This bracket holds one end of a rocking spring housing on the left of a robot's frame. Datum is the pin's axis where it crosses the frame's seat face; x is forward, y up.

A pin of 60 mm is pressed through the bracket from outside and needs 36 mm of length. The housing's bearing sits on it inboard of the seat face, with its middle 17 mm away. The frame offers a flat seat below y = -54, with M16 threads at (29, -98), (75, -98), (55, -156) and (101, -156). Hardened 16 mm dowels stand 20 mm out of it at (52, -82) and (78, -168). Frame and bracket are machined separately, so the dowel spacing can differ by 0.15 mm.

The pin is pulled with 19.2 kN, forward and up to 29° upward. The robot is hosed down. 400 a year.

The pull acts well above the screws, so the piece is a thick plate: a round boss of 76 mm radius about the pin, running down to a foot round the screws. It is sand-cast in ductile iron with draft from its middle plane, then milled on both faces to 36 mm. Round the 60 mm bore 46 mm of iron remain, stiff enough for a press fit. The pin enters from outside and would scrape on a sharp edge there, so the bore has a lead-in of 0.8 mm at its outer end as well as on the seat face.

Two round dowel holes would jam with 0.15 mm of error. The upper hole is round. The lower is a slot, 16.02 mm wide with 1 mm of room at each end, pointing at the upper one. It lies nearly square to the pull, so both dowels still carry it.

If the screws gave no friction, the worse dowel would take about 40 kN: 40,000 / 201 = 200 MPa in shear, which a hardened pin bears.

CAD program (build123d, mm):

```python
"""Left trunnion bracket. z = 0 is its outer face; the face at z = 36 lies on the frame's seat."""

from collections import namedtuple
from functools import cache
from math import acos, atan2, cos, degrees, hypot, radians, sin, tan
from build123d import *

DRAFT = 1.5
LEAD_IN = 0.8
TWIST_POINT = 118
SLOT_PLAY, SLOT_ROOM = 0.02, 1  # the second of two dowels stands in a slot: play across it, and room at each end
GROOVE_DEPTH = 0.75
PITCH = {3: 0.5, 5: 0.8, 6: 1, 8: 1.25, 10: 1.5, 12: 1.75, 16: 2, 20: 2.5, 24: 3, 30: 2}
CLEAR = {3: 3.2, 5: 5.5, 6: 6.6, 8: 9, 10: 11, 12: 13.5, 16: 17.5, 20: 24, 24: 28}
PLUG_PITCH = 1.5
TRUNNION_X = -349
TRUNNION_Z = 638
TRUNNION_R, TRUNNION_T, TRUNNION_PIN = 76, 36, (60, 90, 5)  # pin: seat, head, head thickness
TRUNNION_SCREWS = [(-320, 540), (-274, 540), (-294, 482), (-248, 482)]
TRUNNION_DOWELS = [(-297, 556), (-271, 470)]
BRACKET_DOWEL = (16, 40)
SUB = Mode.SUBTRACT
UP = (Align.CENTER, Align.CENTER, Align.MIN)


def top(z, x=0, y=0):
    return Plane((x, y, z), (1, 0, 0), (0, 0, 1))


def under(z, x=0, y=0):
    return Plane((x, y, z), (1, 0, 0), (0, 0, -1))


def moved(plane, u, v, height=0):
    return Plane(plane.from_local_coords((u, v, height)), plane.x_dir, plane.z_dir)


def flipped(spots):
    """Points or an outline as they lie on the reverse of their plane."""
    return [(u, -v, *rest) for u, v, *rest in reversed(spots)]


def polar(radius, angle, about=(0, 0)):
    return about[0] + radius * cos(radians(angle)), about[1] + radius * sin(radians(angle))


def grown(circles, by):
    return [(u, v, r + by) for u, v, r in circles]


def belt(circles):
    """Each arc of an outline: its circle, and the angles at which the belt meets and leaves it."""
    leave = [degrees(atan2(b[1] - a[1], b[0] - a[0]) - acos((a[2] - b[2]) / hypot(b[0] - a[0], b[1] - a[1]))) for a, b in zip(circles, circles[1:] + circles[:1])]
    return [(c, leave[k - 1], leave[k - 1] + (leave[k] - leave[k - 1]) % (360 if c[2] > 0 else -360)) for k, c in enumerate(circles)]


def outline(circles, plane=Plane.XY):
    with BuildSketch(plane) as sketch:
        if len(circles) == 1:
            with Locations(circles[0][:2]):
                Circle(circles[0][2])
        else:
            arcs = [[polar(c[2], angle, c) for angle in (a, (a + b) / 2, b)] for c, a, b in belt(circles)]
            with BuildLine():
                for arc, following in zip(arcs, arcs[1:] + arcs[:1]):
                    ThreePointArc(*arc)
                    Line(arc[2], following[0])
            make_face()
    return sketch.sketch


def polygon(points, plane=Plane.XY):
    with BuildSketch(plane) as sketch:
        with BuildLine():
            Polyline(*[p[:2] for p in points], close=True)
        make_face()
        for u, v, radius in (p for p in points if len(p) == 3):
            fillet(sketch.vertices().sort_by_distance((u, v, 0))[0], radius)
    return sketch.sketch


def turn(profile, plane=Plane.XY, mode=Mode.ADD):
    """Revolves a profile about the plane's normal."""
    revolve(polygon(profile, Plane(plane.origin, plane.x_dir, -plane.y_dir)), Axis(plane.origin, plane.z_dir), mode=mode)


def edges_on(part, plane):
    return [e for e in part.edges() if all(abs(plane.to_local_coords(e @ t).Z) < 1e-3 for t in (0, 0.3, 1))]


def drafted(on, circles, widest, *ends, edge=0):
    """A cast body with this outline at its widest level, and draft from there to one end or two."""
    with BuildPart() as part:
        for end in ends:
            way = on(end).origin - on(widest).origin
            half = Solid.extrude(outline(circles, on(widest)).face(), way)
            sides = [face for face in half.faces() if abs(face.normal_at().dot(way)) < 1e-6]
            add(half.draft(sides, Plane(on(widest).origin, z_dir=way), DRAFT))
        if edge:
            fillet([e for end in ends for e in edges_on(part, on(end))], edge)
    return part.part


Facing = namedtuple("Facing", "name plane outline high")  # all that stands over the plane inside the outline
Seat = namedtuple("Seat", "name plane d depth down", defaults=[0])  # a fitted bore with its lead-in, or without one if it begins far down another
Holes = namedtuple("Holes", "name plane spots d depth kind point", defaults=[140])  # kind: drill, ream, tap, plug, or sink (a spot face, depth upward)
Groove = namedtuple("Groove", "name plane o_ring")
Slot = namedtuple("Slot", "name plane outline depth")  # with fitted flanks


def dowel_pair(plane, first, second, d, depth):
    """The first dowel places a piece. The second only sets its angle, in a slot that points at the first."""
    heading = degrees(atan2(first[1] - second[1], first[0] - second[0]))
    return [Holes("dowel", plane, [first], d, depth, "ream"), Slot("dowel slot", plane, [(*polar(end * SLOT_ROOM, heading, second), (d + SLOT_PLAY) / 2) for end in (-1, 1)], depth)]


def pilot_hole(cut):
    """Diameter and depth of the drilled hole that comes before a tap or a reamer."""
    if cut.kind == "ream":
        return cut.d - (0.2 if cut.d <= 13 else 0.5), cut.depth + 0.6
    pitch = PLUG_PITCH if cut.kind == "plug" else PITCH[cut.d]
    return round(cut.d - pitch + 0.01, 1), cut.depth + 2 * pitch


def hole_profile(cut):
    r, cone = cut.d / 2, tan(radians(90 - cut.point / 2))
    if cut.kind == "sink":
        return [(0, 0), (r, 0), (r, cut.depth + 1), (0, cut.depth + 1)]
    if cut.kind == "drill":
        return [(0, 0), (r, 0), (r, -cut.depth), (0, -cut.depth - r * cone)]
    d, depth = pilot_hole(cut)
    if cut.kind == "ream" and (cut.d <= 13 or cut.point == TWIST_POINT):  # reamed down to the drill's cone
        return [(0, 0), (r, 0), (r, (r - d / 2) * cone - depth), (0, -depth - d / 2 * cone)]
    return [(0, 0), (r, 0), (r, -cut.depth), (d / 2, -cut.depth), (d / 2, -depth), (0, -depth - (d <= 25) * d / 2 * cone)]


def machine(cuts):
    """Cuts the features into the part that is being built."""
    for cut in cuts:
        if isinstance(cut, Facing):
            extrude(outline(cut.outline, cut.plane), cut.high + 1, dir=cut.plane.z_dir, mode=SUB)
        elif isinstance(cut, Groove):
            groove(cut.o_ring, cut.plane)
        elif isinstance(cut, Slot):
            prism(cut.outline, cut.plane, -cut.depth, SUB)
        elif isinstance(cut, Seat) and cut.down:
            bores([(0, 0)], cut.d, -cut.depth, 0, cut.plane)
        elif isinstance(cut, Seat):
            r = cut.d / 2
            turn([(0, 0.2), (r + LEAD_IN + 0.2, 0.2), (r, -LEAD_IN), (r, -cut.depth), (0, -cut.depth)], cut.plane, SUB)
        else:
            tool = turned(hole_profile(cut))
            with Locations(*[moved(cut.plane, *spot) for spot in cut.spots]):
                add(tool, mode=SUB)


def turned(profile, plane=Plane.XY):
    with BuildPart() as part:
        turn(profile, plane)
    return part.part


def bores(spots, d, start, end, plane=Plane.XY):
    with Locations(*[moved(plane, u, v, min(start, end)) for u, v in spots]):
        Cylinder(d / 2, abs(end - start), align=UP, mode=SUB)


def prism(circles, plane, amount, mode=Mode.ADD):
    extrude(outline(circles, plane), amount, dir=plane.z_dir, mode=mode)


BRACKET_HOLES, BRACKET_PINS = ([(x - TRUNNION_X, z - TRUNNION_Z) for x, z in spots] for spots in (TRUNNION_SCREWS, TRUNNION_DOWELS))
TRUNNION_OUTLINE = [(0, 0, TRUNNION_R), (*BRACKET_HOLES[2], 32), (*BRACKET_HOLES[3], 32)]


@cache
def trunnion_bracket_casting():
    return drafted(top, TRUNNION_OUTLINE, TRUNNION_T / 2, -2.5, TRUNNION_T + 2.5, edge=10)


TRUNNION_BRACKET_CUTS = [
    Facing("left face", under(0), flipped(grown(TRUNNION_OUTLINE, 2)), 2.5),
    Facing("right face", top(TRUNNION_T), grown(TRUNNION_OUTLINE, 2), 2.5),
    *[Seat("pin", face, TRUNNION_PIN[0], TRUNNION_T + 0.5) for face in (top(TRUNNION_T), under(0))],  # a lead-in at both ends: the pin enters at z = 0
    Holes("screws", top(TRUNNION_T), BRACKET_HOLES, CLEAR[16], TRUNNION_T, "drill"),
]
RIGHT_BRACKET_CUTS, LEFT_BRACKET_CUTS = ([*TRUNNION_BRACKET_CUTS, *dowel_pair(face, *pins, BRACKET_DOWEL[0], BRACKET_DOWEL[1] / 2 + 0.5)]
                                         for face, pins in ((under(0), flipped(BRACKET_PINS)[::-1]), (top(TRUNNION_T), BRACKET_PINS)))


def ring(bore, outside, start, end, plane=Plane.XY, mode=Mode.ADD):
    turn([(bore / 2, start), (outside / 2, start), (outside / 2, end), (bore / 2, end)], plane, mode)


def groove_sizes(bore, cord):
    """Inside, outside and floor of a groove in a face, which squeezes its O-ring by a quarter."""
    return bore - cord / 6, bore + 2.5 * cord, -GROOVE_DEPTH * cord


def groove(o_ring, plane):
    ring(*groove_sizes(*o_ring), 0, plane, SUB)


body = trunnion_bracket_casting()
cores = []
cuts = LEFT_BRACKET_CUTS

with BuildPart() as part:
    add(body)
    for core in cores:
        add(core, mode=SUB)
    machine(cuts)

result = part.part
```
